Where a heavy rail cart's wheel reaches up into its box girder, upright plates across the girder must carry the bearing load into both side walls. The room inside is 310 mm wide and 305 mm high. The wheel is 165 mm wide and 340 mm in radius over its flange, with its axis 205 mm below the girder's floor. Plates stand 120 and 280 mm before and behind the axis, and one shape should serve all four places. Two bearing pads under the floor, centred 143.5 mm to each side of the wheel's middle, push up with as much as 202 kN each. Seams run along the inner corners. The yearly need is 320.

The wheel takes the middle of the plate, so what remains is an arch: two legs over the bearing pads and a bridge above the wheel. It is laser cut from 20 mm S235 and welded in.

The opening is 184 mm wide, which leaves 9.5 mm on each side of the wheel. It is 145 mm high. The wheel's crown rises 135 mm above the floor, so the opening clears it even on the axis, and by more at the plates' places. Its upper corners have a radius of 20 mm, as a sharp corner there would start a crack.

Each leg is 63 mm wide, and 48 mm at its foot, where the corner is cut by 15 mm for the seam. If the two legs nearest the axis took a pad's whole load, each foot would see 202,000 / 2 / (48 x 20) = 105 MPa. The bridge is 160 mm deep and holds the two walls together.

CAD program (FreeCAD, mm):

```python
"""Wheel arch. X runs across the girder and Y up from the middle of the plate's top edge; the girder's floor lies at y = -305."""

import FreeCAD as App
import Part
from FreeCAD import Vector

WHEEL_FLANGE = 25
DECK_TOP = WHEEL_FLANGE + 865
THICK = 20
WEB_T = 15
SOFFIT = DECK_TOP - THICK
GIRDER_W = 340
GIRDER_ROOM = GIRDER_W - 2 * WEB_T
NECK_Z = 525
WHEEL_SLOT_W = 184
SNIPE = 25  # usual cut at a plate's corners where a weld runs through; this plate's are cut by WEB_T instead
ARCH_Z = 690


def diaphragm_face(floor, snipe=SNIPE):
    x = GIRDER_ROOM / 2
    y = -(SOFFIT - 2 * THICK - floor)
    points = [
        Vector(-x + snipe, y, 0),
        Vector(x - snipe, y, 0),
        Vector(x, y + snipe, 0),
        Vector(x, -snipe, 0),
        Vector(x - snipe, 0, 0),
        Vector(-x + snipe, 0, 0),
        Vector(-x, -snipe, 0),
        Vector(-x, y + snipe, 0),
    ]
    return Part.Face(Part.makePolygon(points + points[:1]))


plate = diaphragm_face(NECK_Z, WEB_T).extrude(Vector(0, 0, THICK))
plate.translate(Vector(0, 0, -THICK / 2))

slot_top = ARCH_Z - SOFFIT + THICK
slot_h = ARCH_Z - NECK_Z + THICK
slot = Part.makeBox(WHEEL_SLOT_W, slot_h, THICK, Vector(-WHEEL_SLOT_W / 2, slot_top - slot_h, -THICK / 2))
slot = slot.makeFillet(20, [e for e in slot.Edges if e.BoundBox.ZLength > THICK / 2])

result = plate.cut(slot)
Part.show(result)
```
